On a telescopic microphone pole, the tail of a 26 mm tube has to be guided in the next tube and stopped from pulling out. Two of these pieces, facing each other, do both. Distances are from the tail end.

- The 26 mm tube has a 1 mm wall and 8.00 mm holes at 23 and 35 mm on each side. Its bore must stay clear.
- The outer tube's bore is 28 mm, with two opposite ribs 2 mm wide and 0.7 mm high, at 90 degrees to the holes.
- A felt pad sits on the tube under each piece, from 5 to 17 mm and over 120 degrees, and must touch the outer bore.
- The pair passes a 28.2 mm lip when taken out, and stops on a flat ring, 26 to 28.6 mm across.
- Overlap at full reach: 65 mm or more.
- Loads: 30 N m of bending over the overlap; 2 kN estimated snatch on the pair.
- Dry running, 60,000 a year.

Acetal slides dry on anodised aluminium and moulds well in thin walls. The shell is 0.85 mm thick, so the pair measures 27.7 mm: 0.3 mm of play in the bore and 0.5 mm through the lip. At 85 mm long, it turns 30 N m into about 350 N at the tail.

Each shell stops 1.2 mm short of the centre plane. The pair therefore leaves 2.4 mm gaps, with 0.2 mm on each side of the ribs.

Two 8.08 mm pegs press into the tube's holes. They are 0.95 mm long and end inside the wall. The window for the felt, 13 mm by 124 degrees, lies between the pegs and the tail, so the stop's force runs from the front end to the pegs without crossing it. A 2 kN snatch puts 66 MPa on the pegs, around acetal's yield, and has to be tested.

Pegs and window both face the mould's pull. The gate is on the tail's end face, off the sliding surface, and a 0.4 mm chamfer leads the tail in.

CAD program (CadQuery, mm):

```python
"""Large guide shell."""

import cadquery as cq

BASE_D = 30
STEP = 4
MIDDLE_D = BASE_D - STEP
KEY_W = 2
LEAD_IN = 0.4
SHELL_L, SHELL_T, SHELL_GAP = 85, 0.85, KEY_W + 0.4
PEG_D = 8.08
PEG_L = 0.95
PEGS_AT = (23, 35)
PAD_AT, PAD_L, PAD_ARC, PAD_T = 5, 12, 120, 1.2  # self-adhesive, squeezed 0.2 by the next tube's bore
WINDOW_L, WINDOW_ARC = PAD_L + 1, PAD_ARC + 4


def half_section(points, outside=0):
    """A section for revolving about z, through (radius, z) points; radii count from outside."""
    return cq.Workplane("XZ").polyline([(outside + r, z) for r, z in points]).close()


def sector(d, thickness, z, length, arc):
    """Part of a band on a tube of diameter d, even about +x."""
    wall = half_section([(0, z), (thickness, z), (thickness, z + length), (0, z + length)], d / 2)
    return wall.revolve(arc, (0, 0, 0), (0, 1, 0)).rotate((0, 0, 0), (0, 0, 1), -arc / 2)


d = MIDDLE_D

pegs = (
    cq.Workplane("YZ")
    .pushPoints([(0, z) for z in PEGS_AT])
    .circle(PEG_D / 2)
    .extrude(d)
    .intersect(cq.Workplane("XY").circle(d / 2).circle(d / 2 - PEG_L).extrude(SHELL_L))
)

shell = half_section(
    [(0, 0), (SHELL_T - LEAD_IN, 0), (SHELL_T, LEAD_IN), (SHELL_T, SHELL_L), (0, SHELL_L)], d / 2
).revolve(360, (0, 0, 0), (0, 1, 0))

half_space = cq.Workplane("XY", origin=(SHELL_GAP / 2, 0, -1)).box(
    d, 2 * d, SHELL_L + 2, centered=(False, True, False)
)

result = (
    shell.union(pegs)
    .intersect(half_space)
    .cut(sector(d - PAD_T, 2 * PAD_T, PAD_AT - (WINDOW_L - PAD_L) / 2, WINDOW_L, WINDOW_ARC))
)
```
